Design the link that pushes a toy car's front half up into a robot; it also shows a lamp on its front. It joins two parallel 2 mm steel pins 20.6 mm apart. The upper pin sits in two lugs that fill 2.2 to 4.1 mm either side of the middle and reaches 6.2 mm out. The lower pin sits in a slider's ears, 3.1 to 4.6 mm either side, and on the left it runs on into a crank rod whose inner face is 7.1 mm out; on the right it ends 6 mm out. A tug on the closed toy pulls the link with up to 116 N, and most of that falls on the side next to the rod. The lamp is 4.8 mm across with a 5.8 mm flange; its axis crosses the link 4.5 mm from the lower pin, and its two 0.7 mm leads must be held at the right side. Output is 200,000 a year.

I shape the link as a channel in ABS: two 1.2 mm cheeks outside the lugs and ears, joined by a front wall that carries the lamp. The cheeks stand 12 mm apart over their outer faces.

The 116 N sets the eyes. They are 5.6 mm across with 2.15 mm running holes. Both upper eyes are thickened inward to 1.6 mm, up to 0.2 mm from the lugs. The lower left eye gets a boss outward to 6.9 mm, which makes it about 2 mm thick and also spaces the rod. If one cheek took the whole pull, the upper bore would see 116 / (2 x 1.35) = 43 MPa, so it may dent a little. The lower one stays near 33 MPa.

The lamp sits in a round hole between two jaws, with a shallow recess round it on the front. Two prongs on the right cheek grip its leads. Side pins in the mould core the eyes.

CAD program (CadQuery, mm):

```python
"""Lift link. A channel that carries the lamp; drawn from the upper pin, which the mast's lugs hold.

It lies as in the closed car: the lower pin toward +y, the front facing down (-z), the left at +x.
"""

import math
import cadquery as cq

wall = 1.2
relief = 0.3  # depth of the recess round the lamp
rib_draft = 0.7
gap = 0.2  # between pieces that pass each other
play = 0.15
cement = 0.05
lead_in = 0.3  # chamfer at the mouth of a bore and on the point of a pin
thick_pin = 2
rod_x = (7.1, 8.9)
lift_length = 20.6
lift_half, lift_face, lamp_from_foot = 6, 3.5, 4.5
lift_eye_d, lift_boss_x = 5.6, rod_x[0] - gap  # the lift link's eyes, and the face of the boss on the one beside the crank rod
lamp_seat = 0.2
lamp_clip = (21.7, 2.7)
mast_lug_x = (2.2, 4.1)


def box(x0, x1, y0, y1, start, end, lean=0):
    """A block from start to end in z; it narrows toward the end by the draft angle lean."""
    base = cq.Workplane("XY", origin=((x0 + x1) / 2, (y0 + y1) / 2, start)).rect(x1 - x0, y1 - y0)
    return base.extrude(end - start, taper=lean) if lean else base.extrude(end - start)


def lobe(outline, *eyes):
    """The sketch of a plate with round eyes."""
    return cq.Sketch().polygon([*outline, outline[0]]).push(eyes).circle(lift_eye_d / 2).reset().clean()


def rib(profile, across, root, tip):
    """A web with a side profile (y, z), between two x at the height root; its sides have draft toward the height tip."""
    web = cq.Workplane("YZ", origin=(across[0] - 1, 0, 0)).placeSketch(profile).extrude(across[1] - across[0] + 2)
    return web.intersect(box(*across, -120, 120, root, tip, rib_draft))


def bore(y, d, mouth, end):
    """A hole along -x from its mouth to its end, with a lead-in."""
    hole = cq.Workplane("YZ", origin=(end, y, 0)).circle(d / 2).extrude(mouth - end)
    cone = cq.Solid.makeCone(d / 2 + lead_in, d / 2, lead_in, cq.Vector(mouth, y, 0), cq.Vector(-1, 0, 0))
    return hole.union(cq.Workplane(obj=cone))


profile = [(0, -lift_face), (lift_length - 1.6, -lift_face), (lift_length + 1.1, -1.9), (lift_length, 2.2), (0, 2.2), (-2.2, 0), (-2, -lift_face)]
lamp = (0, lift_length - lamp_from_foot)

cheek = rib(lobe(profile, (0, 0), (lift_length, 0)), (lift_half - wall, lift_half), -lift_face, 3)
# The upper eyes are thickened inward, up to the mast's lugs, and the lower one beside the crank rod outward
upper_eye = lobe([*profile[-2:], (lift_eye_d / 2, -lift_face), (lift_eye_d / 2, 0)], (0, 0))
cheek = cheek.union(rib(upper_eye, (mast_lug_x[1] + gap, lift_half), -lift_face, 3))
link = cheek.union(cheek.mirror("YZ"))
link = link.union(
    cq.Workplane("YZ", origin=(lift_half - wall / 2, lift_length, 0))
    .circle(lift_eye_d / 2)
    .extrude(lift_boss_x - lift_half + wall / 2)
)
link = link.union(box(-lift_half + 0.5, lift_half - 0.5, -2, lift_length - 2.2, -lift_face, wall - lift_face))
link = link.union(box(-4.2, 4.2, lamp[1] - 8.4, lift_length - 2.2, -lift_face, wall + relief - lift_face))  # backs the recess

# two jaws
jaw_height = lamp_seat + lift_face
jaws = cq.Workplane(
    obj=cq.Solid.makeCone(
        7.1 / 2,
        7.1 / 2 - jaw_height * math.tan(math.radians(rib_draft)),
        jaw_height,
        cq.Vector(*lamp, -lift_face),
        cq.Vector(0, 0, 1),
    )
)
link = link.union(jaws.intersect(box(-4, 4, lamp[1] - 1.8, lamp[1] + 1.2, -lift_face, 1, rib_draft)))

front = cq.Workplane("XY", origin=(*lamp, -lift_face))
link = link.cut(front.circle((4.8 + cement) / 2).extrude(jaw_height))  # a 4.8 mm straw-hat lamp
link = link.cut(box(-1.8, 1.8, lamp[1], lift_length, -lift_face, lamp_seat))
link = link.cut(front.center(0, -2.5).slot2D(3 + 6.4, 6.4, 90).extrude(relief))  # the lamp's recess

clip_x = (0.07 - lift_half, wall - 0.07 - lift_half)
for y in (lamp_clip[0] - 1.4, lamp_clip[0] + 0.3):  # two prongs on the right cheek grip the lamp's leads
    link = link.union(box(*clip_x, y, y + 1.1, lamp_clip[1], lamp_clip[1] + 1.9))
link = link.union(
    cq.Workplane("YZ", origin=(clip_x[0], 0, 0))
    .polyline([(lamp_clip[0] - 1.45, 0), (lamp_clip[0] + 1.45, 0), (lamp_clip[0] + 1.4, lamp_clip[1]), (lamp_clip[0] - 1.4, lamp_clip[1])])
    .close()
    .extrude(clip_x[1] - clip_x[0])
)

for y, mouth in ((0, lift_half), (lift_length, lift_boss_x)):
    link = link.cut(bore(y, thick_pin + play, mouth, -lift_half))

result = link
```
